- Painted cover for a rounded corner at the base of a delivery robot. Two diagonally opposite corners use the same piece, so 50 a year.
- Millimetres from the robot's centre and the floor, for the rear left corner (x negative, y positive).
- Outer face continues the base: radius 101 about (-200, 168) at height 110, radius 87 about (-206, 151) at 190.
- Inboard: butts on a strip at x = -158, with no visible joint after painting.
- Outboard and above: the corner shell's opening, centred on a seam at x = -266 and height 195, corner radius 36; the seam is 1 wide.
- Below: base at height 78. One of the two corners has an M4 screw rising at (-167, 257).
- An ultrasonic sensor in the strip at (-129, 243), height 105, looks 40° outward. Its view widens from 25 to 50 across over 62.
- Kicked now and then.

The face curves both ways and tapers, and 50 a year don't justify a mould, so the cover is sintered in PA12, filled and painted.

The wall is 3.5 mm. All edges turn inward to 16 mm from the skin, which stiffens the cover against kicks and gives the inboard edge a broad face for glue. Two 5 mm pegs on that face, at heights 148 and 178, place the cover on the strip, so little filling is needed before the joint disappears under paint.

The sensor's view crosses the joint. A conical scoop, 25 to 50 mm wide, is therefore cut through the cover with its own wall behind, 4.5 mm thick at the joint and just under 4 mm near the skin, so the sound meets no edge and no dirt gets in.

A 12 mm thick lug at the foot takes a threaded insert for the screw from below. Both corners get it, though only one uses it; that keeps a single piece.

CAD program (CadQuery, mm):

```python
"""Mirrored lobe cover."""

import math
import cadquery as cq

UP = cq.Vector(0, 0, 1)
FAR = 400
BASE_ROWS = [
    (70, 285, 259, 2400, 2400, 198, 173, 103),
    (110, 283, 255, 1900, 1900, 200, 168, 101),
    (150, 281, 251, 1400, 1500, 203, 160, 96),
    (190, 279, 248, 1060, 1250, 206, 151, 87),
    (230, 276, 245, 840, 1080, 208, 145, 73),
    (270, 273, 242, 680, 990, 208, 142, 53),
    (310, 271, 240, 580, 940, 208, 142, 29),
    (350, 269, 238, 520, 920, 208, 142, 10),
    (390, 268, 236, 485, 900, 208, 142, 0),
    (430, 267, 235, 465, 890, 208, 142, 0),
    (470, 266, 234, 455, 885, 208, 142, 0),
    (510, 265, 234, 450, 880, 208, 142, 0),
    (550, 265, 234, 450, 880, 208, 142, 0),
]
CORNER_FULLNESS, LOBE_BLEND = 30, 8
STATIONS = (0, 8, 15, 20, 24, 28, 32, 36, 40, 44, 48, 52, 56, 60, 65, 71, 80)
WALL, RIB, SEAM, LUG_W = 3.5, 16, 1, 16
FOOT_Z = 78
LOW_SEAM = 195
END_SEAM = 158
LOBE_SEAM = 266
COVER_R = 36
PEG_D = 5
PEG_H = 5
PEG_INSET = 10
LOBE_PEG_Z = (148, 178)
SONAR_Z = 105
SLANT_AT, SLANT_ANGLE, SCOOP_D, SCOOP_L = (129, 243), 40, (25, 50), 62
LOBE_BOSS = (167, 257)


def polar(r, angle):
    return r * math.cos(math.radians(angle)), r * math.sin(math.radians(angle))


def reach(c, s, x, y, r):
    """How far the ray (c, s) from the robot's axis runs to the far side of a circle."""
    along = c * x + s * y
    square = r * r - x * x - y * y + along * along
    return along + math.sqrt(square) if square > 0 else 0


def girth(angle, width, depth, end_r, side_r, *lobe):
    """Radius of a section: bowed ends and sides that meet in full corners, blended into a lobe."""
    c, s = abs(math.cos(math.radians(angle))), abs(math.sin(math.radians(angle)))
    end = reach(c, s, 0, depth - end_r, end_r)
    side = reach(c, s, width - side_r, 0, side_r)
    r = (end ** -CORNER_FULLNESS + side ** -CORNER_FULLNESS) ** (-1 / CORNER_FULLNESS)
    return r + LOBE_BLEND * math.log1p(math.exp((reach(c, s, *lobe) - r) / LOBE_BLEND))


def on_skin(angle, z, inset=0.0):
    """The point of the skin in that direction, moved inward square to the section."""
    rows = BASE_ROWS
    pitch = rows[1][0] - rows[0][0]
    k = min(int((z - rows[0][0]) // pitch), len(rows) - 2)
    share = (z - rows[k][0]) / pitch
    row = [a + (b - a) * share for a, b in zip(rows[k], rows[k + 1])][1:]
    before, here, after = (
        cq.Vector(*polar(girth(angle + step, *row), angle + step), z) for step in (-1, 0, 1)
    )
    return here + UP.cross(after - before).normalized() * inset


def on_front(x, z, inset=0.0):
    """The point of the front at that x and z."""
    left, right = -150, -30
    while True:
        middle = (left + right) / 2
        point = on_skin(middle, z, inset)
        if right - left < 1e-6:
            return cq.Vector(x, point.y, z)
        left, right = (middle, right) if point.x < x else (left, middle)


HALF_TURN = (*STATIONS, 90, *(180 - a for a in STATIONS[::-1]))


def base(inset=0.0):
    sections = []
    for z, *_ in BASE_ROWS:
        halves = []
        for start, way in ((0, 1), (180, -1)):
            points = [on_skin(start + a, z, inset) for a in HALF_TURN]
            speed = math.radians(abs(points[0].x))
            halves.append(
                cq.Edge.makeSpline(
                    points,
                    tangents=[cq.Vector(0, way * speed, 0), cq.Vector(0, -way * speed, 0)],
                    parameters=list(HALF_TURN),
                    scale=False,
                )
            )
        sections.append(cq.Wire.assembleEdges(halves))
    return cq.Workplane(obj=cq.Solid.makeLoft(sections))


def region(g):
    """The room of the cover within its seams, drawn in by g."""
    x = (END_SEAM + g, LOBE_SEAM - SEAM / 2 - g)
    z = (FOOT_Z + g, LOW_SEAM - SEAM / 2 - g)
    return (
        cq.Workplane("XY")
        .box(x[1] - x[0], FAR - 160, z[1] - z[0], centered=False)
        .translate((x[0], 160, z[0]))
        .edges(">X and >Z")
        .fillet(COVER_R - SEAM / 2 - g)
    )


def scoop(wall=0.0):
    way = cq.Vector(math.sin(math.radians(SLANT_ANGLE)), math.cos(math.radians(SLANT_ANGLE)), 0)
    start = cq.Vector(*SLANT_AT, SONAR_Z) - way * (3 * wall)
    return cq.Workplane(
        obj=cq.Solid.makeCone(
            SCOOP_D[0] / 2 + wall, SCOOP_D[1] / 2 + wall, SCOOP_L + 3 * wall, start, way
        )
    )


# a wall with a rib all round
cover = region(0).intersect(base()).cut(base(RIB)).cut(region(WALL).intersect(base(WALL)))

# a tab from the wall inward to a screw, and the housing of the scoop
lug = (
    cq.Workplane("XY", origin=(LOBE_BOSS[0], LOBE_BOSS[1] + 60, FOOT_Z))
    .slot2D(120 + LUG_W, LUG_W, 90)
    .extrude(12)
)
bounds = cq.Workplane("XY").box(FAR, FAR, FAR, centered=False).translate((END_SEAM, 0, FOOT_Z))
housing = scoop(WALL).intersect(bounds)
inner = base(WALL / 2)
cover = cover.union(lug.intersect(inner)).union(housing.intersect(inner))

# pegs that locate the panel that is bonded on there
pegs = (
    cq.Workplane("YZ", origin=(END_SEAM + 2, 0, 0))
    .pushPoints([(-on_front(END_SEAM, z, PEG_INSET).y, z) for z in LOBE_PEG_Z])
    .circle(PEG_D / 2)
    .extrude(-(PEG_H + 2))
)
insert_hole = cq.Workplane("XY", origin=(*LOBE_BOSS, FOOT_Z)).circle(5 / 2).extrude(10)
cover = cover.union(pegs).cut(scoop()).cut(insert_hole)

result = cover.mirror("YZ")
```
